We need a holder for the air filter-regulator on the front of a round steel column, 158.75 mm in diameter. Volume is 60 a year, one per machine.

The column has two tapped M5 holes, one 26 mm above the other on its front line. The regulator comes up from below. Its neck is M42 x 1.5 and 14 mm long, and a 9 mm high panel nut, 50 mm across flats, clamps it from above. Its body is 52 mm square and hangs below the neck. A 39 mm adjusting knob stands above it and must be easy to turn.

The unit weighs 0.6 kg, but allow for 100 N downward when somebody catches the air tube. Dusty workshop, indoors.

One bend does this job: an upright against the column and a shelf for the regulator. I laser-cut it from 3 mm DC01 sheet, fold it once and paint it.

The neck hole is 42.5 mm across and sits 45 mm from the column. That leaves 19 mm behind the square body and 22 mm between knob and upright for fingers. A width of 60 mm keeps 8.7 mm of steel on each side of the hole.

The 100 N tug acts about 39 mm from the bend. On a section 60 mm wide and 3.04 mm thick that gives 3,900 / 92 = 42 MPa, so no rib is needed.

The upright is 62 mm high. Its two 5.5 mm holes lie 22 and 48 mm above the underside of the shelf, which puts the lower screw above the panel nut. Both screws are tightened before the regulator goes in, since its knob then stands in front of them.

The model, in CadQuery:

```python
"""Filter bracket."""

import cadquery as cq

T3 = 3.04
CLEAR = {4: 4.5, 5: 5.5, 6: 6.6, 8: 9, 10: 11, 12: 13.5, 16: 17.5}
FILTER_OUT = 45
FILTER_NECK = 42
FILTER_BRACKET, FILTER_SCREWS = (60, 62, 76), (22, 48)  # width, height, reach; screws above the shelf


width, height, reach = FILTER_BRACKET
bracket = (
    cq.Workplane("YZ")
    .moveTo(0, height)
    .lineTo(0, 2 * T3)
    .tangentArcPoint((-2 * T3, 0), relative=False)
    .lineTo(-reach, 0)
    .lineTo(-reach, T3)
    .lineTo(-2 * T3, T3)
    .tangentArcPoint((-T3, 2 * T3), relative=False)
    .lineTo(-T3, height)
    .close()
    .extrude(width / 2, both=True)
)
neck = cq.Workplane("XY").center(0, -FILTER_OUT).circle((FILTER_NECK + 0.5) / 2).extrude(T3)
screws = (
    cq.Workplane("XZ")
    .pushPoints([(0, z) for z in FILTER_SCREWS])
    .circle(CLEAR[5] / 2)
    .extrude(T3)
)

result = bracket.cut(neck).cut(screws)
```
